A 15 kg wall cabinet hangs on two of these, one over each wall stud. With someone leaning on one end of the cabinet, the nearer one carries 513 N downward.

Take the middle of the case top's rear edge as datum. That edge is softwood, 19 mm high, and accepts 3.5 x 30 countersunk wood screws with 7 mm heads. Below it, the cabinet's back panel lies 5 mm in front of the edge's plane, which leaves a pocket for the wall screw's head. The wall screw has a 4 mm shank and a head up to 9 mm across. Pads at the cabinet's foot hold it 2 mm off the wall, and the top should stand off equally.

The fitter hangs the cabinet blind, by lowering it onto screws already in the wall. Nothing may show above the case. The room is dry. Quantity: 12,000 a year.

A flat keyhole plate does this in one piece. It is stamped from 2 mm DC01 steel, which matches the pads, then tumbled and zinc plated. The 10 mm entry passes a 9 mm head; the 5 mm slot above it drops onto the 4 mm shank. Bearing there is 513 / (4 x 2) = 64 MPa, low for this steel.

The slot's upper centre is 22 mm below the fixing screws, so the wall screw's head sits in the pocket, well below the 19 mm edge. The entry is 13 mm lower, so the cabinet must rise that far before it can come off.

Three screws, 19 mm apart along the edge, share the load at about 170 N each. They enter across the grain, where they hold well. Their countersinks face the wall, to keep the heads flush. The plate is 56 mm square with 4 mm corners, and its top lies 8 mm above the screws, 1.5 mm short of the case's upper face.

CAD program (CadQuery, mm):

```python
"""Hanger."""

import cadquery as cq

HANGER_W, HANGER_H, HANGER_T, HANGER_TOP, HANGER_R = 56, 56, 2, 8, 4
HANGER_SCREWS, HANGER_HOLE, HANGER_SINK = (-19, 0, 19), 4.6, 7
KEY_D, KEY_SLOT, KEY_TOP, KEY_BOTTOM = 10, 5, 22, 35  # for a 4 mm wall screw


hanger = (
    cq.Workplane("XY")
    .center(0, HANGER_TOP - HANGER_H / 2)
    .rect(HANGER_W, HANGER_H)
    .extrude(HANGER_T)
    .edges("|Z")
    .fillet(HANGER_R)
    .faces(">Z")
    .workplane(origin=(0, 0, 0))
    .pushPoints([(0, -(KEY_TOP + KEY_BOTTOM) / 2)])
    .slot2D(KEY_BOTTOM - KEY_TOP + KEY_SLOT, KEY_SLOT, 90)
    .cutThruAll()
    .pushPoints([(0, -KEY_BOTTOM)])
    .circle(KEY_D / 2)
    .cutThruAll()
    .pushPoints([(x, 0) for x in HANGER_SCREWS])
    .cskHole(HANGER_HOLE, HANGER_SINK, 90)
)

result = hanger
```
